A humanoid's leg hangs from this piece, which turns with the hip's vertical yaw axis. On top it meets a flat hub with a 10 mm pilot, 1.5 mm high, and eight M2.5 screws on a 22 mm circle. Two upright cheeks, 3 mm thick, stand against its ends, with inner faces 28.5 mm ahead of the yaw axis and 70.5 behind. Each cheek is 44 mm wide and has 3.4 mm holes 15 mm to each side of the middle, with a 14.4 mm wide slot between them. The leg's roll servo can put 8.4 N m into the rear cheek, about a fore-and-aft axis, and the robot's weight is 80 N. Six a year.

Hub and cheeks call for a flat bridge, 99 mm long and as wide as the cheeks, 44 mm. I cut it by laser from 6061-T6.

The thickness comes from the ends. The cheeks are held by M3 screws into the plate's edge, and 5 mm leaves 1 mm of metal on each side of the thread. The threads are 9 mm deep and 30 mm apart, so 8.4 N m works on them as a couple of 8.4 / 0.03 = 280 N.

A tab 14 mm wide on each end enters the cheek's slot. It positions the cheek and takes vertical load that the screws would otherwise carry in shear. It is 2.6 mm long, 0.4 short of the cheek's outer face. On the yaw axis are a 10.3 mm hole for the pilot and, around it, eight 2.9 mm holes. The plate has no lightening windows.

The model, in build123d:

```python
"""Hip yoke top."""

import math
from collections import namedtuple
from build123d import *

Y = Vector(0, 1, 0)
RAIL = 3
WEB = 4
THICK = 5
M2, M25, M3, M4, M5 = 2, 2.5, 3, 4, 5
CLEAR = {M2: 2.4, M25: 2.9, M3: 3.4, M4: 4.5, M5: 5.5}  # ISO 273, medium
TAP_DEPTH = 9  # threaded holes in the plate's two ends
TAB_PLAY = 0.4


class Servo(namedtuple("Servo", "name width length depth nose lug_x rows ridge horn_d circle thread sockets grams")):
    """Origin on the output axis, amid the case; +Z toward the horn, +Y toward the nose."""

    tail = property(lambda s: s.length - s.nose)
    lug = property(lambda s: s.depth / 2 - LUG_STEP)  # faces that plates are screwed to
    face = property(lambda s: s.depth / 2 + HORN_GAP + HORN_T)  # faces of horn and idler
    ridge_end = property(lambda s: s.tail - 5.6)


LUG_STEP = 2.5
HORN_GAP = 0.5
HORN_T = 3
PILOT_HOLE = 10.3
LARGE = Servo("Leg servo", 40.2, 65.1, 46, 13, 17.3, (0, 22, 44), 14.2, 28, 22, M25, "tail", 153)
ROLL_Y = -44
BLOCK_BACK = 23
ROLL_HORN = ROLL_Y - LARGE.face
ROLL_IDLER = BLOCK_BACK + WEB / 2 + HORN_GAP + HORN_T
CHEEK_W = 44
CHEEK_SCREW = 15
YOKE_TAB = 14


def holes(points, d):
    with Locations(*points):
        Circle(d / 2, mode=Mode.SUBTRACT)


def panel(x0, x1, y0, y1, r=0, mode=Mode.ADD):
    with Locations(((x0 + x1) / 2, (y0 + y1) / 2)):
        if r:
            RectangleRounded(abs(x1 - x0), abs(y1 - y0), r, mode=mode)
        else:
            Rectangle(abs(x1 - x0), abs(y1 - y0), mode=mode)


def horn_points(servo, count):
    return [(servo.circle / 2 * math.cos(a), servo.circle / 2 * math.sin(a)) for a in (math.radians(45 + k * 360 / count) for k in range(count))]


def horn_holes(servo, count, at=(0, 0)):
    """Pilot and bolt circle of a Dynamixel horn or idler."""
    holes([at], PILOT_HOLE)
    holes([(at[0] + x, at[1] + y) for x, y in horn_points(servo, count)], CLEAR[servo.thread])


def bore(points, way, d, depth):
    """Holes that start at the points, on faces that look along way."""
    with Locations(*[Plane(Vector(p), z_dir=way) for p in points]):
        Cylinder(d / 2, depth, align=(Align.CENTER, Align.CENTER, Align.MAX), mode=Mode.SUBTRACT)


with BuildPart() as top:
    with BuildSketch():
        panel(-CHEEK_W / 2, CHEEK_W / 2, -ROLL_IDLER, -ROLL_HORN)
        panel(-YOKE_TAB / 2, YOKE_TAB / 2, -ROLL_IDLER - RAIL + TAB_PLAY, -ROLL_HORN + RAIL - TAB_PLAY)
        horn_holes(LARGE, 8)
    extrude(amount=THICK)
    for y, way in ((-ROLL_IDLER, -Y), (-ROLL_HORN, Y)):
        bore([(x, y, THICK / 2) for x in (CHEEK_SCREW, -CHEEK_SCREW)], way, M3, TAP_DEPTH)

result = top.part
```
